This closes the open side of the handle body on a walker. Datum: the post's axis at the body's lower edge; (back, up) in mm.

The body's joint face lies 11.5 mm from the middle plane, on the user's right on both handles. Its outline runs from 32 ahead to 26 behind and is 141 high, with a nose between 97 and 141 up. The nose's end leans 3°, from 45.9 back at its foot to 48.2 at its top. From the lower front corner, by way of the rear, the corners are rounded to 4, 8, 15, 3.5, 3.5 and 38 mm. The cover must follow it. The post is 20 wide and 40 deep, in a pocket 40.4 deep, so its side stands 1.5 mm inside the joint face. It needs support there, since M5 screws clamp it at (-2, 15) and (-13, 48), each with up to 1.4 kN across it.

A further M5 goes to the grip at (28, 118). An 8 mm lever pin sits at (14, 68). A 5 mm pin, 24 mm long, slides up 5.5 mm from (14, 96) and needs guiding. Hands rest on the outside. 100 a year, used outdoors.

A flat plate would leave the post 1.5 mm short of support, and the screws would bend it. So the cover is milled from 6061-T6 as a 3.5 mm plate with a raised pad, 1.5 mm high, that bears on the post.

The pad is 39.9 mm wide, to enter the 40.4 mm pocket, and runs from 4 to 106 mm up. Both post screws pass through it, where the metal is 5 mm thick: 1.4 kN on an M5 presses with 56 MPa. The same thickness gives the sliding pin a groove 2.3 mm deep and leaves 2.7 mm outside it, so nothing shows.

The lever pin's hole is reamed to 8 mm; the three screw holes are 5.1 mm. The outer edge is rounded to 3 mm for the hand. Black anodising protects it outdoors.

The part in build123d (millimetres):

```python
"""Head cover."""

from functools import cache
from math import cos, radians, sin, tan
from typing import NamedTuple
from build123d import *

PIN_D = 8
POST_W, POST_H = 20, 40
HEAD_W = 30
HEAD_Y = (-32, 26)
HEAD_BOSS = (47, 97)
HEAD_TOP = 141
HEAD_EDGE = 3
COVER_T = 3.5
PLUG_SCREWS = ((-2, 15), (-13, 48))
LEVER_PIVOT = (14, 68)
GRIP_SCREW_Y = 28
GRIP_Z = 118
GRIP_DROOP = 3
CAM_REST = 28
CAM_LIFT = 5.5
CAM_PIN_D = 5
CAM_PIN_L = 24
X = Vector(1, 0, 0)
Z = Vector(0, 0, 1)
PITCH = {3: 0.5, 4: 0.7, 5: 0.8, 6: 1, 8: 1.25, 10: 1.5}


class Bore(NamedTuple):
    """A hole that starts at a point and runs along a direction. kind: drill, ream, tap, or flat (flat bottom)."""

    at: tuple
    way: Vector
    d: float
    depth: float
    kind: str = "drill"
    blind: bool = False
    sink: float = 0

    @property
    def core(self):
        """Diameter and depth of the drilled hole."""
        if self.kind == "tap":
            return self.d - PITCH[self.d], self.depth + 3 * PITCH[self.d] * self.blind
        return self.d, self.depth


def on(at, way=Z):
    """The place at a point, with its z along a direction."""
    return Plane(origin=at, z_dir=way).location


def drill(holes):
    """Cuts holes into the part that is being built."""
    for hole in holes:
        d, depth = hole.core
        steps = [(0, -0.01), (hole.d / 2, -0.01), (hole.d / 2, hole.depth)]
        if hole.sink:
            steps[1:2] = [(hole.sink / 2, -0.01), (hole.sink / 2, 0), (hole.d / 2, (hole.sink - hole.d) / 2)]
        if depth > hole.depth:
            steps += [(d / 2, hole.depth), (d / 2, depth)]
        point = 0.3 * d if hole.blind and hole.kind != "flat" else 0
        place = on(hole.at, hole.way)
        revolve(place * half_section([*steps, (0, depth + point)]), Axis(hole.at, hole.way), mode=Mode.SUBTRACT)


def outline(corners, plane=Plane.XY):
    """A sketch through corners (x, y) or (x, y, radius)."""
    with BuildSketch(plane) as sketch:
        with BuildLine():
            Polyline([c[:2] for c in corners], close=True)
        make_face()
        for x, y, r in (c for c in corners if len(c) > 2 and c[2]):
            fillet(sketch.vertices().sort_by_distance((x, y, 0))[0], r)
    return sketch.sketch


def half_section(corners):
    """The section (radius, z) of a turned piece."""
    return outline(corners, Plane.XZ)


def side_view(corners):
    """A sketch (y, z) in the handle's middle plane."""
    return outline(corners, Plane.YZ)


def polar(r, angle):
    return r * cos(radians(angle)), r * sin(radians(angle))


def across(y, z, width, d, kind="drill"):
    """A hole right through a piece of that width, along x."""
    return Bore((width / 2, y, z), -X, d, width, kind)


SPLIT_X = COVER_T - HEAD_W / 2
HEAD_SIDE_HOLES = [across(*LEVER_PIVOT, HEAD_W, PIN_D, "ream"), *[across(y, z, HEAD_W, 5.1) for y, z in (*PLUG_SCREWS, (GRIP_SCREW_Y, GRIP_Z))]]
GRIP_WAY = Vector(0, *polar(1, -GRIP_DROOP))
BAR_SEAT = Vector(0, GRIP_SCREW_Y, GRIP_Z) + GRIP_WAY * (HEAD_BOSS[0] - GRIP_SCREW_Y)
GROOVE_DEPTH = (CAM_PIN_L - POST_W) / 2 + 0.3


@cache
def head_skin():
    with BuildPart() as part:
        boss = [(BAR_SEAT.Y + (z - BAR_SEAT.Z) * tan(radians(GRIP_DROOP)), z, 3.5) for z in (HEAD_BOSS[1], HEAD_TOP)]
        extrude(side_view([(HEAD_Y[0], 0, 4), (HEAD_Y[1], 0, 8), (HEAD_Y[1], HEAD_BOSS[1], 15), *boss, (HEAD_Y[0], HEAD_TOP, 38)]), HEAD_W / 2, both=True)
        fillet(part.edges().group_by(Axis.X)[0] + part.edges().group_by(Axis.X)[-1], HEAD_EDGE)
    return part.part


def cam_groove():
    with BuildSketch(Plane.YZ) as sketch:
        with Locations((LEVER_PIVOT[0], LEVER_PIVOT[1] + CAM_REST + CAM_LIFT / 2)):
            SlotCenterToCenter(CAM_LIFT + 1, CAM_PIN_D + 0.25, rotation=90)
    return sketch.sketch


seat = POST_H / 2 - 0.05
with BuildPart() as part:
    add(head_skin())
    split(bisect_by=Plane.YZ.offset(SPLIT_X), keep=Keep.BOTTOM)
    extrude(Pos(SPLIT_X, 0, 0) * side_view([(-seat, 4, 3), (seat, 4, 3), (seat, 106, 3), (-seat, 106, 3)]), -POST_W / 2 - SPLIT_X, dir=X)  # bears on the post
    extrude(cam_groove(), POST_W / 2 + GROOVE_DEPTH, dir=-X, mode=Mode.SUBTRACT)
    drill(HEAD_SIDE_HOLES)

result = part.part
```
